Six M3 cap screws, evenly spaced on a 107 mm circle, hold an acrylic camera dome on its O-ring, and this piece keeps their heads from cracking the acrylic. The dome's flange is 118 mm across and 5 mm thick; from its centre rises a sphere of 98 mm outside diameter, with a 0.8 mm radius at the root. Its screw holes are 3.4 mm. Trapped air may push the dome outward with up to 390 N before a valve opens. It is used in sea water and rinsed afterwards, and 150 are needed each year.

Acrylic cracks where a small screw head presses on it, so I put a continuous metal ring under all six heads. Each head alone would bear on about 15 mm²; through 2 mm of metal its load spreads, as far as the opening's edge, to roughly 56 mm². The ring's whole face is about 3,030 mm², but the stretches between the screws carry little.

A flat ring is quickest as a laser-cut blank. I use 2 mm aluminium 6061, tumbled to take off the burr and left bare, so it relies on the rinse against salt. Trapped air adds little: 390/6 = 65 N a screw. Tightening is the larger load, so I hold it to 0.3 N m: about 0.3/(0.2 × 0.003) = 500 N a screw, which is 500/56 = 9 MPa on the acrylic, against 500/15 = 33 MPa under a bare head.

The outside matches the flange at 118 mm. The opening is 100 mm, which clears the radius at the sphere's root by 0.54 mm when all is centred. Ring and dome can each shift 0.2 mm on the screws, so at worst 0.14 mm is left. With an opening of 99.2 mm, the ring's edge could overlap that radius by up to 0.26 mm and press on the acrylic there. The 3.4 mm holes leave 1.8 mm of metal inside and 3.8 mm outside.

CAD program (build123d, mm):

```python
"""Dome ring. Spreads the screws' load over the acrylic."""

import math
from collections import namedtuple
from build123d import *

CLEAR = {2: 2.4, 2.5: 2.9, 3: 3.4, 4: 4.5, 5: 5.5}  # clearance holes, ISO 273 medium
Housing = namedtuple("Housing", "tube_d bore length rim_d flange_bore screw_circle seal_circle front axis_z cord_angle far_notch")
KEY_D = 4
UPPER = Housing(114, 100, 300, 118, 82, 107, 95, -145, 184, 240, KEY_D + 0.2)
CAP_SCREWS = 6
DOME_R = 49
DOME_RING = 2
CENTRE = [(0, 0)]


def polar(radius, angle):
    return radius * math.cos(math.radians(angle)), radius * math.sin(math.radians(angle))


def circle_of(radius, count, start=0):
    return [polar(radius, start + 360 * k / count) for k in range(count)]


def rod(diameter, z0, z1, points=CENTRE, mode=Mode.ADD):
    """Upright cylinders from z0 to z1, in the part that is being built."""
    with Locations(*[(x, y, (z0 + z1) / 2) for x, y in points]):
        Cylinder(diameter / 2, abs(z1 - z0), mode=mode)


def bore(diameter, z0, z1, points=CENTRE):
    rod(diameter, z0, z1, points, Mode.SUBTRACT)


def cap_screws(housing):
    return circle_of(housing.screw_circle / 2, CAP_SCREWS, 30)


with BuildPart() as ring:
    rod(UPPER.rim_d, 0, DOME_RING)
    bore(2 * DOME_R + 2, 0, DOME_RING)  # clear of the radius at the sphere's root, however ring and dome shift on the screws
    bore(CLEAR[3], 0, DOME_RING, cap_screws(UPPER))

result = ring.part
```
